Litter leaves a roller brush upward and must end in a tray behind it, not in the suction pipe. Please design the part that turns it.

Datum: roller axis, x rearward, z up. The brush is 80 mm across and runs at up to 1,250 rpm. Litter rises behind it along the tray's front wall, whose face is at x 53 and may shift to x 52. That wall is open above z 46. The roof's inner face is at z 80, and the pipe's 37 mm opening in it is centred at x 53. The tray slides out sideways and must not be touched.

Steel end plates, 3 mm thick, stand with their inner faces 406 mm apart. Litter strikes at about 5 m/s. Grit and damp. 1,500 a year.

Rising litter has to turn from upward to rearward, so a flat strip at 45 degrees is enough. It is 32 mm wide, centred at x 39, z 62, with its upper edge to the rear. Its underside then spans the rising stream and sends it over the tray's lip, while the strip shields nearly half of the pipe's opening. Air still passes round it, through about 6 mm under the roof.

The upper edge stays 1 mm clear of the tray at its worst position, and the lower edge 17 mm clear of the bristles.

I cut it from 2 mm S235, which grit at 5 m/s will not wear through soon and which welds to the end plates. Bare, it would rust in the damp, so it is painted together with the end plates after welding. Grit will in time scour the paint off its underside, and there it will rust; but damp air takes less than 0.1 mm a year from bare steel, and the strip carries no load. It needs no bend. A 14 mm tab at each end fits a slanted slot in the plate, which sets both place and angle before welding.

CAD program (CadQuery, mm):

```python
"""Deflector. The roller throws litter up along the tray's front wall; this strip turns it back into the tray and keeps it out of the suction pipe.
It is drawn flat about its own middle, with y along the roller; in place its +x edge is the upper, rear one."""

import cadquery as cq

SHEET = 2
PLATE = 3
TAB_SHORT = 0.3
SHORT_TAB = 14
HOUSING_HALF = 203
DEFLECTOR_WIDTH = 32

deflector = cq.Workplane("XY").box(DEFLECTOR_WIDTH, 2 * HOUSING_HALF, SHEET)
tabs = cq.Workplane("XY").box(SHORT_TAB, 2 * (HOUSING_HALF + PLATE - TAB_SHORT), SHEET)

result = deflector.union(tabs)
```
